Each truck has two of these fixed mast uprights, left and right, so 120 are needed a year. Heights are from the foot, which stands on a welded prop; a cover closes the mast at 2,627 mm. The lifting stage runs on rollers of 99.5 mm diameter and 33 mm width inside the upright, bearing to front and rear. At full lift they stand at 2,108 and 2,573 mm. Under the heaviest load, which stays lower, they press with about 18 kN each, in opposite directions. Below them the upright carries about 9.2 kN m of bending. The lifting stage's own side passes 3 mm from the upright's open edge. A sensor housing is held to the front by M6 screws at 1,679 and 1,885 mm. The rollers must never meet a hole or screw. Dry indoor use.

A roller that bears to front and rear wants a channel, and mast section is rolled for just that. The 130 x 50 mm size with 15 mm walls leaves 100 mm inside, half a millimetre more than the roller. Bending gives 9.2 kN m / 96,000 mm³ = 96 MPa, well within S355. A folded or welded channel would need its tracks machined over 2.6 m.

The section is sawn to 2,627 mm, right up to the cover. At full lift the upper roller's rim then still has 4 mm of track above it.

The M6 threads are 11 mm deep and sit 8.5 mm from the channel's back, over the web. The drill ends in solid steel there and can't break into the roller's track. Both flanges are tapped alike, so one part serves left and right, and the unused holes simply face the rear.

CAD program (FreeCAD, mm):

```python
"""Outer channel."""

import math
import FreeCAD as App
import Part
from FreeCAD import Vector

T2 = 1.9
T19 = 19.05
T38 = 38.1
SILL = 30
BASE_TOP = SILL + T19
HAUNCH_TOP = BASE_TOP + T38
CHANNEL = (130, 50, 15)  # depth, flange, wall
CROWN_Z = (2479, 2716)
LID_Z = CROWN_Z[1] - T2
HOUSING_SCREWS_Z = (1766, 1972)
PITCH = {3: 0.5, 4: 0.7, 5: 0.8, 6: 1, 8: 1.25, 10: 1.5, 12: 1.75, 16: 2}
TAP_DRILL = {3: 2.5, 4: 3.3, 5: 4.2, 6: 5, 8: 6.8, 10: 8.5, 12: 10.2, 16: 14}
SIDES = (1, -1)


def tan(degrees):
    return math.tan(math.radians(degrees))


def tap(shape, d, places, depth):
    """Blind tapped holes, drilled three pitches deeper."""
    drilled = depth + 3 * PITCH[d]
    radius = TAP_DRILL[d] / 2
    for point, normal in places:
        inward = normal * -1
        shape = shape.cut(Part.makeCylinder(d / 2, depth, point, inward))
        shape = shape.cut(Part.makeCylinder(radius, drilled, point, inward))
        shape = shape.cut(Part.makeCone(radius, 0, radius / tan(59), point + inward * drilled, inward))
    return shape


HOUSING_TAPS = [(Vector(CHANNEL[2] / 2 + 1, s * CHANNEL[0] / 2, z - HAUNCH_TOP), Vector(0, s, 0)) for s in SIDES for z in HOUSING_SCREWS_Z]


def channel(length):
    """Mast channel, its back on x = 0."""
    deep, flange, wall = CHANNEL
    outside = Part.makeBox(flange, deep, length, Vector(0, -deep / 2, 0))
    inside = Part.makeBox(flange - wall, deep - 2 * wall, length, Vector(wall, wall - deep / 2, 0))
    return outside.cut(inside)


rail = channel(LID_Z - HAUNCH_TOP)
rail = tap(rail, 6, HOUSING_TAPS, 11)

result = rail.removeSplitter()
Part.show(result)
```
